It houses a truck's two-stage wheel drive in oil and carries the wheel. Sizes in mm: v up from the wheel's axis, w along it from the wheel's middle.
- Wheel: 230 diameter, 75 wide, hollow to 166 on this side.
- Axle: two 35 x 62 x 18 taper bearings, one 42 x 62 x 7 seal.
- Wheel gear: 151 diameter, w 65 to 91.
- Layshaft at v 91.25: bearing 47 x 14 at w 48 to 62; gear 222 diameter, w 96 to 116.
- Motor at v 221.6, on a 62 spigot.
- Yoke plate's face at w 82; M12 screws at (±84, 205) and (±40, 268).
- A cover closes the open side at w 122 and holds the layshaft's other bearing.
- At the tyre: 6.5 kN up, 4.5 kN sideways, 4.3 kN driving.
- 40 a year.

Milling this hollow, stepped shape from solid would waste most of the block, and a welded box would have many seams to keep oil-tight. I sand-cast it in iron over a core, with 2° of draft and side walls of about 5.5 to 7 mm. The largest gear clears the wall by about 4 mm.

A nose reaches into the hollow wheel, so the first bearing's middle lies only 11 mm from the wheel's. The second sits 42 mm further in. A 4.5 kN side force at the tyre then adds 4.5 × 115/42 = 12 kN to each bearing.

Besides the bored seats, three faces are milled: the nose end, the cover joint and the yoke pads, which stand 2 mm proud of the casting. Ears round the rim take the M12 screws, six M8 cover screws tapped 20 mm deep, and two 8 mm dowels that place the cover's bearing over this one.

The model, in CadQuery:

```python
"""Gear case, drawn nose down: y is v and z is w, with the origin on the wheel's axis at the wheel's middle."""

import math
import cadquery as cq

SIDES = (-1, 1)
DRIVE_MODULE, HELIX = 2.5, 12
WHEEL_GEAR_TEETH = 59
LAYSHAFT_TEETH = 14
LAY_GEAR_TEETH = 85
MOTOR_PINION_TEETH = 17
LAY_V = DRIVE_MODULE * (WHEEL_GEAR_TEETH + LAYSHAFT_TEETH) / 2
MOTOR_V = LAY_V + DRIVE_MODULE * (LAY_GEAR_TEETH + MOTOR_PINION_TEETH) / 2 / math.cos(math.radians(HELIX))
NOSE_W = -6
WALL_W = 42
FLOOR_W = 62
CASE_W = 82
STEP_W = 92
JOINT_W = 122
CASE_DRAFT = 2
CAST_R = 3
YOKE_BOLTS = [(s * u, v) for s in SIDES for u, v in ((84, 205), (40, 268))]
COVER_BOLTS = [(s * u, v) for s in SIDES for u, v in ((58, -74), (100, -3), (125, 91))]
CASE_DOWELS = [(113, 42), (-112, 155)]
DOWEL_D = 8
COVER_TAP_DEPTH = 20
LAY_BEARING_D = 47
LAY_BEARING_WIDTH = 14
LAY_RELIEF = (36, 15)
MOTOR_SPIGOT_D = 62
TIGHT = 0.02  # interference of a bearing ring: the middle of N7 in a housing, the top of m5 on a shaft
FREE_HOLE = {3: 3.4, 4: 4.5, 5: 5.5, 6: 6.6, 8: 9, 10: 11, 12: 13.5}


def sin(angle):
    return math.sin(math.radians(angle))


def cos(angle):
    return math.cos(math.radians(angle))


def polar(r, angle, about=(0, 0)):
    return about[0] + r * cos(angle), about[1] + r * sin(angle)


def wrap(w, *circles):
    """The outline at height w of a band round circles (x, y, radius), given anticlockwise."""
    normals = [
        math.degrees(math.atan2(b[1] - a[1], b[0] - a[0]) - math.acos((a[2] - b[2]) / math.dist(a[:2], b[:2])))
        for a, b in zip(circles, circles[1:] + circles[:1])
    ]
    outline = cq.Workplane("XY", origin=(0, 0, w))
    for k, c in enumerate(circles):
        start = normals[k - 1]
        sweep = (normals[k] - start) % 360
        first, middle, last = [polar(c[2], start + f * sweep, c) for f in (0, 0.5, 1)]
        outline = outline.lineTo(*first) if k else outline.moveTo(*first)
        outline = outline.threePointArc(middle, last)
    return outline.close()


def holes(d, depth, w, points=((0, 0),)):
    """Cutters for holes that go down from height w."""
    return cq.Workplane("XY", origin=(0, 0, w)).pushPoints(points).circle(d / 2).extrude(-depth)


CASE_OUTSIDE = ((0, 0, 89), (0, LAY_V, 123), (0, MOTOR_V, 52))
CASE_INSIDE = ((0, 0, 83), (0, LAY_V, 116), (0, MOTOR_V, 45))
CASE_BOSSES = [(p, 14) for p in YOKE_BOLTS] + [(p, 11) for p in COVER_BOLTS + CASE_DOWELS]
CASE_BACK_W = CASE_W + 2


def egg(circles):
    """The circles of the band round three circles on the v axis."""
    low, middle, high = circles
    return low, middle, high, middle


def drafted(circles, w0, w1):
    """A cast form that narrows from w0 to w1."""
    return wrap(w0, *circles).extrude(w1 - w0, taper=CASE_DRAFT)


def ear(point, r):
    """The circles of a bolt's boss, blended into the wall behind it."""
    root = cq.Vector(*point) + (cq.Vector(0, LAY_V) - cq.Vector(*point)).normalized() * 26
    return (*point, r), (root.x, root.y, r + 7)


def gear_case_core():
    """The room for the gears."""
    return (
        drafted(egg(CASE_INSIDE), JOINT_W, STEP_W)
        .faces("<Z").edges().fillet(CAST_R)
        .union(drafted(((0, 0, 81.8), (0, LAY_V, 27.5)), STEP_W + CAST_R + 1, FLOOR_W))
        .faces("<Z").edges().fillet(CAST_R)
    )


def gear_case_casting():
    """The case as it leaves the sand."""
    nose = cq.Workplane("XY", origin=(0, 0, WALL_W)).circle(43).extrude(NOSE_W - WALL_W, taper=CASE_DRAFT)
    part = (
        drafted(egg(CASE_OUTSIDE), JOINT_W, CASE_BACK_W)
        .union(drafted(((0, MOTOR_V, 48), (-60, 175, 14), (60, 175, 14)), CASE_BACK_W, CASE_W))
        .union(drafted(((0, 0, 87), (0, LAY_V, 34)), CASE_BACK_W + 1, WALL_W))
        .union(nose)
        .edges(cq.selectors.NearestToPointSelector((0, 0, WALL_W)))
        .fillet(CAST_R)
    )
    for point, r in CASE_BOSSES:
        part = part.union(drafted(ear(point, r), JOINT_W, CASE_W if point in YOKE_BOLTS else CASE_BACK_W))
    return part.cut(gear_case_core())


def make_gear_case():
    return (
        gear_case_casting()
        .cut(holes(62 - TIGHT, 18, FLOOR_W))  # 32007 cup
        .cut(holes(62 - TIGHT, 26, NOSE_W + 26))  # shaft seal and 32007 cup
        .cut(holes(54, FLOOR_W, FLOOR_W))
        .cut(holes(LAY_BEARING_D - TIGHT, LAY_BEARING_WIDTH, FLOOR_W, [(0, LAY_V)]))  # NJ 204
        .cut(holes(*LAY_RELIEF, FLOOR_W, [(0, LAY_V)]))
        .cut(holes(MOTOR_SPIGOT_D, 20, STEP_W, [(0, MOTOR_V)]))
        .cut(holes(FREE_HOLE[12], 50, JOINT_W, YOKE_BOLTS))
        .cut(holes(8, COVER_TAP_DEPTH, JOINT_W, COVER_BOLTS))
        .cut(holes(6.8, 50, JOINT_W, COVER_BOLTS))
        .cut(holes(DOWEL_D, 12, JOINT_W, CASE_DOWELS))
        .cut(holes(DOWEL_D - 0.2, 13, JOINT_W, CASE_DOWELS))
    )


result = make_gear_case()
```
